The battery of our scrubbing robot comes out at the back, behind a door that has to come off alone: no plug, hose or sensor may come with it.

Measure heights from the floor, widths from the middle plane, depths rearward from the steel rear frame.
- The frame has M5 threads at ±140, heights 245 and 600.
- Side covers end at ±170.5. The cover above ends at about height 656. The door's lower edge is at 200.
- The body's surface is 83 mm deep at height 300, 86 at 450 and 81 at 600.
- A fixed bracket, 218 wide and 106 high, is centred at height 523 with its face at depth 67. Charging contacts, water couplings and sensors stand on it, within ±85 and heights 478 to 565. The dock must reach them.
- A 36 mm dump hose hangs outside. Seen from behind, it crosses the door's upper right corner from about height 550 up, by as much as 28 mm. Its valve snaps out of a clip at height 823 by hand, and the hose then swings clear.

Large mouldings stray by about 1 mm. It gets splashed and is opened for service only. Yearly need: 3,000.

Because the dock's fittings stay behind, the door has a window of 180 × 98 mm round them. That leaves 4 mm or more on every side, enough for a moulding that strays by one. Round the window the surface drops to a flat pad whose inner face clears the bracket by 1 mm.

At the screws the frame lies about 60 mm under the surface. Long screws through the skin would bend it, so four drafted wells lead down to the frame. Their 3 mm floors lie on the steel, and short M5 screws hold them through 6 mm holes.

It is moulded in dark ABS with a 3 mm wall. Wells, pad and window all open rearward, along one pull, so the mould needs no slides. The gate is on the lower edge. Side and top seams are plain butts with a 1 mm gap, so the door comes straight off without disturbing the covers round it. Only the dump hose hangs in its way: it must first be unclipped, with its valve shut, and swung aside.

CAD program (build123d, mm):

```python
"""Rear door. z is the height over the floor; y runs rearward, with the steel frame's rear face at y = 249."""

import math
from functools import cache
from build123d import *

X, Y, Z = Vector(1, 0, 0), Vector(0, 1, 0), Vector(0, 0, 1)
SIDES = (1, -1)
FOOT = (Align.CENTER, Align.CENTER, Align.MIN)
BODY_ROWS = [(150, 290, 327, 322, 2.8, 3.0), (300, 298, 333, 332, 2.8, 2.9), (450, 299, 331, 335, 2.8, 2.7), (600, 294, 319, 330, 2.75, 2.45),
             (750, 282, 299, 318, 2.7, 2.3), (900, 263, 272, 298, 2.6, 2.3), (1050, 238, 238, 270, 2.5, 2.3), (1200, 207, 197, 234, 2.4, 2.3)]
HIP_ROWS = [(140, 293, 330, 300, 3.6, 3.4), (300, 307, 330, 310, 3.6, 3.4), (460, 306, 330, 308, 3.6, 3.1), (620, 283, 330, 295, 3.6, 2.6)]
BODY_LEAN = 0.022  # the body's sides draw in by so much per mm away from y = 0
WALL = 3.0
SEAM = 1.0
HEM_Z = 200  # lower edge of the door
RIM_Z, RIM_SLOPE, RIM_ARCH, RIM_REACH = 1009, math.tan(math.radians(16.5)), 21, 260  # the rim rises to the rear, and arches by so much between its ends
RIM_EDGE = 7
REAR_PULL = 19  # degrees upward at which the cover above leaves its mould; the door's own pull is level
FLANK_EDGE = [(-190, 170), (-128, 376), (-78, 500), (0, 630)]  # y, z of the side covers' front edge, up to the waist
WAIST_Z, WAIST_SLOPE = FLANK_EDGE[-1][1], 0.08  # the seam over the door: its height at y = 0, and its rise per mm rearward
DOOR_HALF = 170
COVER_HOLE = 6
DOCK_Y = 320
DOCK_Z = 500
DOCK_PAD = (200, 116)
DOCK_WINDOW = (180, 98, 10)
DOCK_ROW = 46
TOP_Z = 870
REAR_Y = 249


def spots(points, way):
    """Places at the points, each with its z along way."""
    return [Plane(Vector(p), z_dir=way).location for p in points]


def paired(points):
    """The points, and their mirror images across the middle plane."""
    return [(s * p[0], *p[1:]) for s in SIDES for p in points]


def aimed(point, yaw, pitch, upright=False):
    """Place of a sensor that looks forward along its z, turned outward by yaw and down by pitch."""
    return Pos(point) * Rot(0, 0, yaw) * Rot(90 + pitch, 0, 0) * Rot(0, 0, 90 * upright)


def oval(half, front, rear, front_full, rear_full, middle=0, lean=0, count=32):
    """Points round a plan outline; a fullness of 2 is an ellipse."""
    points = []
    for k in range(count):
        c, s = -math.cos(math.tau * k / count), -math.sin(math.tau * k / count)
        full, deep = (front_full, front) if s < 0 else (rear_full, rear)
        r = (abs(c) ** full + abs(s) ** full) ** (-1 / full)
        points.append(((half - lean * abs(deep * r * s)) * r * c, middle + deep * r * s))
    return points


def rim_height(y, drop=0):
    return RIM_Z + RIM_SLOPE * y - RIM_ARCH * (y / RIM_REACH) ** 2 - drop


REAR_SCREWS = spots(paired([(120, REAR_Y + WALL, 710), (100, REAR_Y + WALL, 850)]), Y)
DOOR_SCREWS = spots(paired([(140, REAR_Y + WALL, z) for z in (245, 600)]), Y)
DOCK = aimed((0, DOCK_Y, DOCK_Z), 180, 0)
DOCK_MIDDLE = DOCK * Pos(0, DOCK_ROW / 2)


def bore(places, d, depth, above=0.0):
    """Holes in the part being built, from each place down its z."""
    with Locations(*[p * Pos(0, 0, -depth) for p in places]):
        Cylinder(d / 2, depth + above, align=FOOT, mode=Mode.SUBTRACT)


def tapers(places, d, start, end, draft=1.0):
    """A drafted pin at each place: d across at start along its z, growing toward end."""
    grown = d / 2 + abs(end - start) * math.tan(math.radians(draft))
    return [p * Solid.make_cone(d / 2, grown, abs(end - start), Plane((0, 0, start), z_dir=Z * (end - start))) for p in places]


def ring(points):
    return Wire([Edge.make_spline([Vector(p) for p in points], periodic=True, parameters=list(range(len(points) + 1)))])


def rounded(long, wide, corner=None):
    """Outline of a rounded rectangle; without a corner, very nearly a slot."""
    face = Face.make_rect(long, wide)
    return face.fillet_2d(corner or wide / 2 - 0.5, face.vertices()).outer_wire()


def funnel(floor, floor_size, mouth, mouth_size, wall=0.0):
    """The room of a scoop from its floor to its mouth, grown by wall."""
    grow = lambda size, by: rounded(size[0] + 2 * by, size[1] + 2 * by, size[2] + by if len(size) > 2 else None)
    return Solid.make_loft([floor * Pos(0, 0, -wall) * grow(floor_size, 0.6 * wall), mouth * grow(mouth_size, 1.25 * wall)], True)


def across(points, curve=(), reach=600):
    """A prism right through the robot along x, on an outline of (y, z): a smooth curve first, then corners."""
    curve, points = ([Vector(-reach, y, z) for y, z in row] for row in (curve, points))
    chain = [curve[-1], *points, curve[0]] if curve else [*points, points[0]]
    edges = [Edge.make_line(a, b) for a, b in zip(chain, chain[1:])] + ([Edge.make_spline(curve)] if curve else [])
    return Solid.extrude(Face(Wire(edges)), X * 2 * reach)


def block(x0, x1, y0, y1, z0, z1):
    return Solid.make_box(x1 - x0, y1 - y0, z1 - z0, Plane((x0, y0, z0)))


@cache
def skin(inset, hip=False):
    return Solid.make_loft([ring([(x, y, z) for x, y in oval(half - inset, front - inset, rear - inset, *full, lean=BODY_LEAN)])
                            for z, half, front, rear, *full in (HIP_ROWS if hip else BODY_ROWS)])


def over_rim(drop):
    return across([(400, 1400), (-400, 1400)], [(y, rim_height(y, drop)) for y in range(-400, 401, 100)])


@cache
def rimmed(wall):
    """The skin, rolled over into the rim."""
    body = skin(wall).cut(over_rim(1.05 * wall)).solid()
    return body.fillet(RIM_EDGE - wall, [edge for edge in body.edges() if edge.bounding_box().min.Z > TOP_Z])


def under_waist(shift):
    return across([(y, WAIST_Z + WAIST_SLOPE * y + shift) for y in (-500, 500)] + [(500, 0), (-500, 0)])


@cache
def rear_body(wall):
    """The rear with its screw wells and the docking pad."""
    wells, flare = tapers(DOOR_SCREWS, 15 + 2 * wall, -wall, 100, 2), 70 * math.tan(math.radians(REAR_PULL))
    upright = lambda screw, y, z: Plane(screw.position + (0, y, z), x_dir=Z, z_dir=Y).location
    wells += [funnel(upright(p, 0, 0), (16 + wall / 2, 15 + wall / 2), upright(p, 70, flare / 2), (21 + flare, 20), wall) for p in REAR_SCREWS]  # wells of the cover above, which lie wholly over the door
    return rimmed(wall).cut(*wells, funnel(DOCK_MIDDLE, (*DOCK_PAD, 15), DOCK_MIDDLE * Pos(0, 0, 20), (DOCK_PAD[0] + 24, DOCK_PAD[1] + 24, 27), wall))


with BuildPart() as door:
    add(rear_body(0) & (block(SEAM / 2 - DOOR_HALF, DOOR_HALF - SEAM / 2, 100, 400, HEM_Z, 800) & under_waist(-SEAM / 2)))
    add(rear_body(WALL), mode=Mode.SUBTRACT)
    bore(DOOR_SCREWS, COVER_HOLE, WALL + 1, 1)
    with BuildSketch(Plane(DOCK_MIDDLE)):  # the dock's fittings stay on the frame when the door comes off
        RectangleRounded(*DOCK_WINDOW)
    extrude(amount=WALL + 1, both=True, mode=Mode.SUBTRACT)

result = door.part
```
